- A robotic mower's free front wheel is split in its mid plane; this is one half. Sizes are from that plane (z) and from the axis.
- The axle lies 50 mm above the lawn, and the wheel rolls on the grass.
- Bearing: 22 mm outside, 7 mm wide, at z 5 to 12. An 11 mm spacer lies inward of it.
- A 13 mm lock nut stands on the axle from z 13 to 22.
- Dust cap: 37 mm across, seated at z 20.2, with a 37.9 mm bead 0.6 to 1.35 mm above the seat.
- The bent rod that carries the wheel passes 28 mm from the mid plane, and no nearer than 55 mm to the axis above the wheel.
- Worst load: 184 N on the whole wheel, at a kerb.
- Mud, water and fertiliser.
- Needed: 80,000 a year.

With 80,000 halves a year, one mould should serve both sides. Each half has a peg and, opposite it, a socket. Turned over, it fits a copy of itself, and the two are hot-plate welded at the rim and the hub. PP welds well and takes no harm from water. Welding melts about 0.5 mm off each half. Without stock for that, the wheel would come out 45 mm wide instead of 46, with each bearing seat 0.5 mm too near the mid plane. So the rim and the hub are each moulded 0.5 mm past the mid plane. The bosses of the peg and the socket end 0.5 mm short of it, as the ribs do, which leaves room for the melt that is squeezed out.

The radius is 50 mm and the half width 23 mm, which leaves 5 mm to the rod at the side. The outer face is closed, so grass can't pack inside. Walls of about 3 mm and six ribs of 1.6 mm carry the load from rim to hub.

A moulded bore isn't true enough for a bearing, so the seat is moulded with stock and bored to 21.9 mm, for a press fit of 0.1 mm. The groove for the cap's bead, 38.1 mm across, would be an undercut in the mould. It is cut in the same set-up.

The model, in CadQuery:

```python
"""Caster half."""

import math
import cadquery as cq

CASTER_R = 50
CASTER_WIDTH = 46
LEAD_IN = 0.4
MELT = 0.5  # stock on the rim and the hub, past the mid plane, that hot-plate welding melts off
CAP_D = 37
CAP_SEAT, CASTER_SEAT = 2.8, (21.9, 4.85, 12)  # depth of the cap's seat; bore for a 608 bearing, from, to
CAP_GROOVE = (38.1, CASTER_WIDTH / 2 - CAP_SEAT, CASTER_WIDTH / 2 - CAP_SEAT + 1.5)  # diameter, from, to


def lean(height, angle):
    return abs(height) * math.tan(math.radians(angle))


def peg(d, z0, z1, draft=0, at=(0, 0)):
    """A round post, d across at z0, narrowing toward z1 by its draft."""
    return cq.Workplane("XY", origin=(at[0], at[1], z0)).circle(d / 2).extrude(z1 - z0, taper=draft)


def spun(profile):
    """A section (r, z, radius) turned about z."""
    corners = [p[:2] for p in profile]
    section = cq.Sketch().polygon(corners + corners[:1])
    for x, z, radius in [p for p in profile if len(p) == 3]:
        section = section.reset().vertices(cq.selectors.NearestToPointSelector((x, z, 0))).fillet(radius)
    return cq.Workplane("XZ").placeSketch(section.reset()).revolve(360, (0, 0, 0), (0, 1, 0))


r, half, cap, (d, floor, top) = CASTER_R, CASTER_WIDTH / 2, CAP_D / 2, CASTER_SEAT
groove, seat, groove_top = CAP_GROOVE
rib_top = 0.8 + lean(half, 0.55)
rib = (
    cq.Workplane("YZ")
    .polyline([(-0.8, 0), (0.8, 0), (rib_top, half), (-rib_top, half)])
    .close()
    .extrude(r)
    .intersect(spun([(12.5, 0.5), (r - 1.5, 0.5), (r - 1.8, 10), (r - 3.4, half - 3, 3), (cap + 1, half - 1.5), (cap, 10.6), (12.5, 10.6)]))
)

caster = spun([(r, -MELT), (r - 0.4, 10, 60), (r - 2, half - 1.5, 5), (cap + 0.1, half), (cap + 0.1, groove_top), (groove / 2, groove_top), (groove / 2, seat), (cap - 1.5, seat),
               (cap - 1.6, top), (d / 2 + LEAD_IN, top), (d / 2, top - LEAD_IN), (d / 2, floor), (9.7, floor), (9.6, -MELT), (13.5, -MELT), (13.7, 9.4),
               (cap + 1.2, 9.4), (cap + 2.6, half - 3), (r - 4.7, half - 4.3, 2.5), (r - 3.2, 10, 57), (r - 3, -MELT)])
for k in range(6):
    caster = caster.union(rib.rotate((0, 0, 0), (0, 0, 1), 60 * k))

result = (
    caster
    .union(peg(5.6, 0.5, half - 3.2, -0.55, at=(0, r - 5.2)))  # ends short of the mid plane, as the ribs do, and leaves room for the melt
    .union(peg(2.9, 0.5, -2.5, at=(0, r - 5.2)))  # peg and socket locate the halves for hot-plate welding
    .union(peg(5.6, 0.5, half - 3.2, -0.55, at=(0, 5.2 - r)))
    .cut(peg(3.05, 0, 16, 0.55, at=(0, 5.2 - r)))
)
```
